Leads between the front electronics and the rear battery of a warehouse carrier need a safe path past the drive wheels, one on each side. x is from the wheel axle, rear positive.

- It sits on the upper edge of a steel wall 12 mm thick, which is level from x = -210 to 345. M5 threads in that edge at x = -140, 140 and 330 also take the studs of the cover's posts.
- Up to ten leads of 3 to 9 mm. Some have to leave to either side near x = 184 and x = 262.
- The tyre turns 30 mm outside the wall's middle, and the wheel's hub 28 mm outside it, up to 21 mm above the wall's edge when the wheel rides up. The leads must not reach either.
- Room: 28 mm outside the wall's middle and 30 mm inside it, 50 mm high.
- Constant vibration; leads must not chafe.
- 1,000 a year.

I fold a channel from 2 mm DC01, 46 mm wide and 22 mm high. It stays 7 mm clear of the tyre and 5 mm clear of the hub, and its outer side keeps the leads off the rubber. It runs from x = -200 to 345, almost the full level edge.

The cover's posts screw down through three 5.5 mm holes and clamp the channel, so it needs no screws of its own. At x = 184 and 262 the sides and most of the floor are cut away over 48 and 56 mm. Only a 12 mm strip over the wall remains, and leads can drop off to either side there.

Slots of 7 by 4 mm at six places in both sides take cable ties, which stop the leads from moving. Vibration would saw them on a raw laser edge, so every edge of the inner face is broken by 0.25 mm. Breaking its outline alone would leave raw edges round the tie slots, where the ties pull the leads against the sides. Zinc plating finishes the part.

The part in CadQuery (millimetres):

```python
"""Cable duct. All edges of its inner face are broken, as the leads cross them at both ends and at the gaps, and are pulled against them at the tie slots."""

import cadquery as cq

SIDES = (-1, 1)
CLEARANCE = {3: 3.4, 4: 4.5, 5: 5.5, 6: 6.6, 8: 9, 10: 11, 12: 13.5}
EDGE_BREAK = 0.25  # brushed onto the cut edges of large sheets
FRAME_Y = 305
FRAME_T = 12
FRAME_TOP = 172
FRAME_MID = FRAME_Y + FRAME_T / 2
BRIDGE_X = (-476, -304)
BRIDGE_Z = 136
BRIDGE_SCREW_X = (-488, -344)
DUCT_X, DUCT_W, DUCT_H, DUCT_T, DUCT_GAPS = (-200, 345), 46, 22, 2, [(184, 48), (262, 56)]  # a gap: its middle and length
DUCT_TIES, TIE_SLOT = (-170, -60, 20, 110, 221, 328), (7, 4)
HOOD_SCREWS = [(x, side * FRAME_MID) for x in (-330, -140, 140, 330) for side in SIDES]

FRAME_EDGE_THREADS = [*[(x, BRIDGE_Z, 6) for x in BRIDGE_SCREW_X], *[(x, BRIDGE_Z if x < BRIDGE_X[1] else FRAME_TOP, 5) for x, y in HOOD_SCREWS if y > 0]]


def duct_blank():
    length = DUCT_X[1] - DUCT_X[0]
    inside = (
        cq.Workplane("XY", origin=(DUCT_X[0], 0, DUCT_T))
        .box(length, DUCT_W - 2 * DUCT_T, DUCT_H - DUCT_T, centered=(False, True, False))
        .edges("|X and <Z")
        .fillet(DUCT_T)
    )
    duct = (
        cq.Workplane("XY", origin=(DUCT_X[0], 0, 0))
        .box(length, DUCT_W, DUCT_H, centered=(False, True, False))
        .edges("|X and <Z")
        .fillet(2 * DUCT_T)
        .cut(inside)
    )
    # cables leave through the gaps
    for x, gap in DUCT_GAPS:
        for side in SIDES:
            duct = duct.cut(
                cq.Workplane("XY")
                .center(x, side * DUCT_W / 2)
                .rect(gap, DUCT_W - FRAME_T)
                .extrude(DUCT_H)
                .edges("|Z")
                .fillet(3)
            )
    ties = (
        cq.Workplane("XZ")
        .pushPoints([(x, DUCT_H - 7) for x in DUCT_TIES])
        .slot2D(*TIE_SLOT)
        .extrude(DUCT_W, both=True)
    )
    screws = (
        cq.Workplane("XY")
        .pushPoints([(x, 0) for x, z, d in FRAME_EDGE_THREADS if z == FRAME_TOP])
        .circle(CLEARANCE[5] / 2)
        .extrude(DUCT_T)
    )
    return duct.cut(ties).cut(screws)


def is_bend_line(edge):
    """Whether the edge is where a bend runs smoothly into the floor or a wall."""
    middle = edge.Center()
    return edge.geomType() == "LINE" and (
        abs(abs(middle.y) - (DUCT_W / 2 - 2 * DUCT_T)) < 0.01 or abs(middle.z - 2 * DUCT_T) < 0.01
    )


skin = cq.selectors.BoxSelector(
    (DUCT_X[0] - 1, -DUCT_W / 2 + DUCT_T / 2, DUCT_T / 2),
    (DUCT_X[1] + 1, DUCT_W / 2 - DUCT_T / 2, DUCT_H + 1),
    boundingbox=True,
)

result = (
    duct_blank()
    .edges(skin)  # with those of the tie slots and screw holes
    .filter(lambda edge: not is_bend_line(edge))
    .chamfer(EDGE_BREAK)
)
```
